- The touching face of a circuit breaker's main contact. Four copper fingers side by side share one pole's current, each with its own tip.
- Datum: a point on the finger's flat seat, which is 12 wide and reaches 9 below it and 8 above. The finger hinges 37 above it, with 0.26 play on its pin, so it can also rock about 1° sideways; the next finger is 12.4 away.
- It meets a flat contact face, 16 high, common to all four.
- Closing pushes the finger back 5, so the faces tilt about 8° against each other under load.
- Closed force 141 N. Current 400 A continuous, with a fault peak of 27.5 kA that must not blow the contact open.
- It doesn't break the arc, but must not weld.
- 7200 a year.

The fault peak decides the face. Current crowding into one spot pushes the contacts apart with a force that grows with its square. A groove 2 wide divides the face into two ridges, and the finger rocks on its pin until both bear. Each takes half the current and a quarter of the force, so the total is halved, to an estimated 122 N against the 141 N available.

The face is crowned by 0.8 over its 12 height, a radius of about 23. An 8° tilt rolls the contact 23 x sin 8° = 3.2 from the middle, well inside the 6 available, so it never rides on an edge.

The tip is 12 x 12 and 3 thick. Silver-nickel resists welding and keeps a low contact resistance. It is pressed and sintered: crown and groove both face the punch, so they come from the die without machining. The flat back is brazed to the finger.

CAD program (build123d, mm):

```python
"""Finger tip."""

from build123d import *

CUT = Mode.SUBTRACT
FINGER_W = 12
TIP_GROOVE = (2, 0.2)
TIP_T = 3


def block(x0, x1, y0, y1, z0, z1, mode=Mode.ADD):
    with Locations(((x0 + x1) / 2, (y0 + y1) / 2, (z0 + z1) / 2)):
        Box(abs(x1 - x0), abs(y1 - y0), abs(z1 - z0), mode=mode)


def contact_tip(width, height, crown):
    """Its back lies on y = 0 and it faces +y."""
    with BuildPart() as tip:
        with BuildSketch(Plane.YZ):
            with BuildLine():
                sides = Polyline((TIP_T - crown, height / 2), (0, height / 2), (0, -height / 2), (TIP_T - crown, -height / 2))
                ThreePointArc(sides @ 1, (TIP_T, 0), sides @ 0) if crown else Line(sides @ 1, sides @ 0)
            make_face()
        extrude(amount=width / 2, both=True)
    return tip.part


width = FINGER_W
height = 12
crown = 0.8

groove, deep = TIP_GROOVE
with BuildPart() as tip:
    add(contact_tip(width, height, crown))
    block(-groove / 2, groove / 2, TIP_T - crown - deep, TIP_T, -height / 2, height / 2, CUT)

result = tip.part
```
